Each limb of our transformer core is a loose stack of steel sheets with a tie plate on its front and back. Something has to bind them into one firm column before the coil goes over.

Measured from the limb's axis:
- limb corners at 85 x 108 and 80 x 122 mm;
- tie plates 80 wide, outer faces at 155;
- the coil's inner wall at 110 on each side, and at 160 in front, where a packer must also fit;
- the coil is 910 high, in a window of 1040.

Wedges along the coil bear on the binding. In a short circuit the coil presses inward with about 0.7 MPa. A closed metal path round the limb would have 15.4 V driving current round it. Three limbs per transformer, 900 a year.

The 15.4 V rules out steel strapping, which would be a shorted turn. I use resin-bonded glass tape, wound tight round limb and tie plates and cured in place. It insulates, and it needs no buckle.

Space in front sets the thickness. Only 5 mm separates tie plate and coil; 2 mm of tape leaves 3 mm for the packer. At the sides it leaves 23 mm for wedges and rising air.

Under tension the tape runs straight from corner to corner: along the limb's side, over the two outer corners and across to the tie plate's edge. The smaller steps of the stack lie inside that line and need no filling.

The height is 890 mm, 10 short of the coil at each end, so the wedges have a bound surface behind them over nearly the whole coil.

The model, in CadQuery:

```python
"""Limb bandage. Glass tape drawn tight over the corners of the limb and its tie plates."""

import cadquery as cq

WEB_Y = 155  # outer face of each tie plate, from the limb's axis
CORE_STEPS = [(170, 108), (160, 122), (130, 133), (110, 137), (90, 141)]
TIE_W = 80
BANDAGE_T, BANDAGE_H = 2, 890

quarter = [(width / 2, depth) for width, depth in CORE_STEPS[:2]] + [(TIE_W / 2, WEB_Y)]
half = quarter + [(-x, y) for x, y in reversed(quarter)]
corners = half + [(-x, -y) for x, y in half]
bandage = (
    cq.Workplane("XY")
    .workplane(offset=-BANDAGE_H / 2)
    .polyline(corners)
    .close()
    .offset2D(BANDAGE_T)
    .polyline(corners)
    .close()
    .extrude(BANDAGE_H)
)

result = bandage
```
